One moving block joins three things on a ball screw axis: a guide block below, a ball nut through the middle and a tool on top. Measure from the screw's axis. The guide block is 27 mm wide, its top 19 mm below, with four M3 threads 3.5 mm deep on a 20 mm square. The base's walls, 40 mm apart outside, end 21 mm below. The nut has a body of 28 x 47 mm and a 10 mm flange with six holes on a 38 mm circle, on the horizontal and 45° either side of it. The tool's face is 20 mm above, with four M4 screws on a 30 mm square; some tools also have two 6 mm dowels at opposite corners of a 20 mm square. Switch flags need M3 threads at the sides. Flange and 5.2 mm screw heads included, 71 mm of length is free. It passes on 340 N of thrust, 19 N m of roll and 18 N m of yaw. Yearly need: 1,200.

The nut and the guide block must agree, or the screw binds. So I mill the part from solid 6061-T6 and bore for the nut from the guide block's seat. The bore is 28.02 mm wide and centres the nut's body.

The body is 55 mm long, which with flange and screw heads makes 70.2 mm. It is 48 mm wide and 40 high.

The guide block sits in a recess 27.3 mm wide and is pushed against one shoulder. Ribs of 0.5 mm beside the recess make the shoulders 1.5 mm high, and still clear the base's walls by 0.5 mm.

The guide block's screws are driven from above, through four holes that cross the nut's bore, so the nut goes in last. Each head clamps 3 mm of metal, which leaves 3 mm of an M3 x 6 for the thread. These holes are reamed to 6.02 mm down to the heads' seats, and two of them double as the tool's dowel holes.

The model, in CadQuery:

```python
"""Carriage."""

from math import cos, radians, sin, tan
import cadquery as cq

AXIS = 46  # height of the screw above the base's underside
LEAD_IN = 0.3
PITCH = {1.6: 0.35, 2.5: 0.45, 3: 0.5, 4: 0.7}
TAP_DRILL = {2.5: 2.05, 3: 2.5, 4: 3.3}
CLEARANCE = {2.5: 2.9, 3: 3.4, 4: 4.5}
DRILL_ANGLE = 140
EASY = 0.02
SIDE_ROOM = 0.3  # the guide block bears on the recess's shoulder at -y, and stands this clear of the other
SEAT = 14  # height of the guide rail's seat above the base's underside
GUIDE_H = 13
GUIDE_W = 27
GUIDE_HOLES = 20
NUT_D = 28
FLANGE_PCD = 38
FLANGE_ANGLES = (-45, 0, 45, 135, 180, 225)
CARRIAGE_L, CARRIAGE_W, CARRIAGE_H = 55, 48, 40
TOOL_HOLES, ACCESS_D, FLAG_SPACING, FLAG_Z = 30, 6, 10, 7
TOOL_THREAD, CARRIAGE_GRIP, FLAG_THREAD = 10, 3, 6
FLANGE_THREAD, NUT_BORE_DEPTH, SCREW_WAY_D = 8, 48, 18
NUT_BORE_D = NUT_D + EASY  # H7: it centres the nut's g6 body, and is bored from the guide block's seat
RIB_W, RIB_H = 2, 0.5  # ribs beside the guide block's recess make its shoulders 1.5 high
RECESS_W = GUIDE_W + SIDE_ROOM
SEAT_V = SIDE_ROOM / 2
GUIDE_SEAT = SEAT + GUIDE_H - AXIS  # the floor of the carriage's recess, from the screw's axis
ACCESS_DEPTH = CARRIAGE_H / 2 - GUIDE_SEAT - CARRIAGE_GRIP


def polar(r, angle):
    return r * cos(radians(angle)), r * sin(radians(angle))


FLANGE_HOLES = [polar(FLANGE_PCD / 2, angle) for angle in FLANGE_ANGLES]


def turned(points):
    """A solid of revolution about z from (radius, z) corners."""
    return cq.Workplane("XZ").polyline(points).close().revolve(360, (0, 0, 0), (0, 1, 0))


def stepped_hole(*steps, lead=LEAD_IN, point=False):
    """The room of a hole down from z = 0: a lead-in, (diameter, depth) steps, and a drill's point."""
    mouth = steps[0][0] / 2
    outline, depth = [(0, 0), (mouth + lead, 0)], lead
    for d, bottom in steps:
        outline += [(d / 2, -depth), (d / 2, -bottom)]
        depth = bottom
    tip = steps[-1][0] / 2 / tan(radians(DRILL_ANGLE / 2)) if point else 0
    return turned([*outline, (0, -depth - tip)])


def core_depth(d, thread):
    return thread + round(1.5 * PITCH[d] + 0.1, 1)


def tapped_hole(d, thread):
    return stepped_hole((d, thread), (TAP_DRILL[d], core_depth(d, thread)), lead=0.2, point=True)


ribs = (
    cq.Workplane("XY", origin=(0, 0, -CARRIAGE_H / 2))
    .rarray(1, GUIDE_W + RIB_W, 1, 2)
    .rect(CARRIAGE_L, RIB_W)
    .extrude(-RIB_H)
)
recess = (
    cq.Workplane("XY", origin=(0, SEAT_V, GUIDE_SEAT))
    .rect(CARRIAGE_L, RECESS_W)
    .extrude(-GUIDE_H)
)
carriage = cq.Workplane("XY").box(CARRIAGE_L, CARRIAGE_W, CARRIAGE_H).union(ribs).cut(recess)

top = cq.Workplane("XY", origin=(0, 0, CARRIAGE_H / 2))
carriage = carriage.cut(
    top.rarray(TOOL_HOLES, TOOL_HOLES, 2, 2).eachpoint(tapped_hole(4, TOOL_THREAD), True)
)
# MGN12H pattern; an M3 head has more room here than its shank below
access_hole = stepped_hole((ACCESS_D + EASY, ACCESS_DEPTH), (CLEARANCE[3], CARRIAGE_H))
carriage = carriage.cut(top.rarray(GUIDE_HOLES, GUIDE_HOLES, 2, 2).eachpoint(access_hole, True))

# DIN 69051 nut, 16 mm
nut_face = cq.Workplane("YZ", origin=(CARRIAGE_L / 2, 0, 0))
nut_bore = stepped_hole((NUT_BORE_D, NUT_BORE_DEPTH), (SCREW_WAY_D, CARRIAGE_L), lead=0.5)
carriage = carriage.cut(nut_face.pushPoints([(0, 0)]).eachpoint(nut_bore, True))
carriage = carriage.cut(
    nut_face.pushPoints(FLANGE_HOLES).eachpoint(tapped_hole(4, FLANGE_THREAD), True)
)

flag_holes = (
    cq.Workplane("XZ", origin=(0, -CARRIAGE_W / 2, FLAG_Z))
    .rarray(FLAG_SPACING, 1, 2, 1)
    .eachpoint(tapped_hole(3, FLAG_THREAD), True)
)
carriage = carriage.cut(flag_holes).cut(flag_holes.rotate((0, 0, 0), (0, 0, 1), 180))

result = carriage
```
